- Part: the seat between a hand pump's plunger and the coil spring that pushes the plunger back up.
- Datum: the plunger's axis and the underside of the circlip on it.
- Plunger: 17.92 mm; the seat slips over it from below, up to the circlip (for an 18 mm shaft).
- Spring: 48 mm outside, 5.3 mm wire, ground end; it may start up to 5 mm below the circlip.
- Surroundings: a 50 mm bore round the seat at rest; each stroke takes the seat 39 mm down, out of that bore and back, without touching.
- Load: 330 N at rest, 970 N at the end of each stroke.
- It works in hydraulic oil.
- 400 a year.

A flat ring does the job: 18 mm bore, 48 mm outside like the spring, which leaves 1 mm all round in the 50 mm bore.

The spring presses near the rim and the circlip holds near the bore, so the ring is bent like a dish. Nothing clamps it at the circlip, so it rolls as a whole and is stressed most round the bore. With about 11 mm between the two circles, 970 × 11 / 2π is 1700 N mm in the ring's cross-section. At 3.5 mm thick that makes 6 × 1700 / (3.5² × 9 × ln(24 / 9)), about 94 MPa, low enough for a part that is loaded at every stroke.

Free-cutting steel is strong enough and turns quickly from bar, with bore, faces and the small chamfer on the upper rim in one holding. The ring is then zinc plated.

CAD program (FreeCAD, mm):

```python
"""Spring plate. Origin: on the plunger's axis, in the plate's underside, 3.5 below the circlip's underside; +Z points up to the circlip."""

import FreeCAD as App
import Part
from FreeCAD import Vector

PLUNGER_D = 18
SPRING_FOOT = 258
SPRING_TOP = 349
PLATE_TOP = 352.5
SPRINGS = {"pump": (5.3, 48, 6.25, 111, SPRING_TOP - SPRING_FOOT)}


def make_spring_plate():
    r, outer = PLUNGER_D / 2, SPRINGS["pump"][1] / 2
    thickness = PLATE_TOP - SPRING_TOP
    plate = Part.makeCylinder(outer, thickness)
    top_rim = [e for e in plate.Edges if e.BoundBox.ZMin > thickness / 2]
    plate = plate.makeChamfer(0.5, top_rim)
    bore = Part.makeCylinder(r, thickness + 2, Vector(0, 0, -1))
    return plate.cut(bore)


result = make_spring_plate()
Part.show(result)
```
